Owners of a filming quadcopter bolt their own gimbal under this part, which hangs on two rails and can be moved fore and aft to balance the craft.

Requirements, from the part's centre:
- gimbal with four M3 holes on a 30 mm square, sitting flat against the underside; its plug and leads, up to 24 mm across, pass up through the middle
- rails of 10 mm diameter, 30 mm either side, resting on the top face
- two clamp bridges over the rails, 23 mm ahead and 23 mm behind; each has 2.3 mm pilot holes, 20.5 mm either side, for countersunk ST2.9 tapping screws from below
- 0.8 kg of gimbal and camera, landings at 3 g
- wet weather, and no screening of aerials
- one per craft, 3,000 a year

The gimbal must lie flat on the same face from which the clamp screws enter, so their heads have to disappear. The plate is 2.5 mm thick and has four 3.2 mm holes, countersunk to 6.5 mm, on 41 x 46 mm. An ST2.9 head is only 5.5 mm across, but it has a straight rim above its cone and needs 6.3 mm to lie flush: in a 5.8 mm countersink it would stand up to 0.25 mm proud and hold the gimbal off the plate. 6.5 mm puts the heads 0.1 mm under the face and leaves 0.85 mm of straight hole.

At 3 g the camera pulls 24 N. The plate hangs on the clamp screws, and half of the pull acts 8 mm inside them at either end, fore and aft, which bends the plate by 96 N mm. Across the middle, where the bore leaves 40 mm of width, that is 2.3 MPa. Phenolic laminate carries it with ease, stands the damp and doesn't conduct.

A 66 x 58 mm outline reaches 3 mm beyond the rails' centres, so that they bear on the plate, and is long enough for both clamp bridges. The 26 mm bore passes the plug. The gimbal's 3.2 mm holes go right through, and can be reached from above and below. A router cuts the whole plate, and the countersinks follow from the same side.

The model, in CadQuery:

```python
"""Gimbal plate. Drawn with the gimbal's face up, as it is routed."""

import cadquery as cq

M3_CLEAR = 3.2
TRAY_T = 2.5
GIMBAL_CLAMP_SPAN = 46
CLAMP_SCREW_X = 20.5
SINK_D = 6.5  # ST2.9 heads need 6.3 to lie flush
GIMBAL_PATTERN = 30
GIMBAL_BORE = 26
GIMBAL_SIZE = (66, 58, 5)

length, width, corner_r = GIMBAL_SIZE

plate = (
    cq.Workplane("XY")
    .rect(length, width)
    .extrude(TRAY_T)
    .edges("|Z")
    .fillet(corner_r)
)

plate = (
    plate.faces(">Z")
    .workplane(origin=(0, 0, TRAY_T))
    .hole(GIMBAL_BORE)
    .faces(">Z")
    .workplane(origin=(0, 0, TRAY_T))
    .rarray(GIMBAL_PATTERN, GIMBAL_PATTERN, 2, 2)
    .hole(M3_CLEAR)
    .faces(">Z")
    .workplane(origin=(0, 0, TRAY_T))
    .rarray(2 * CLAMP_SCREW_X, GIMBAL_CLAMP_SPAN, 2, 2)
    .cskHole(M3_CLEAR, SINK_D, 90)
)

result = plate
```
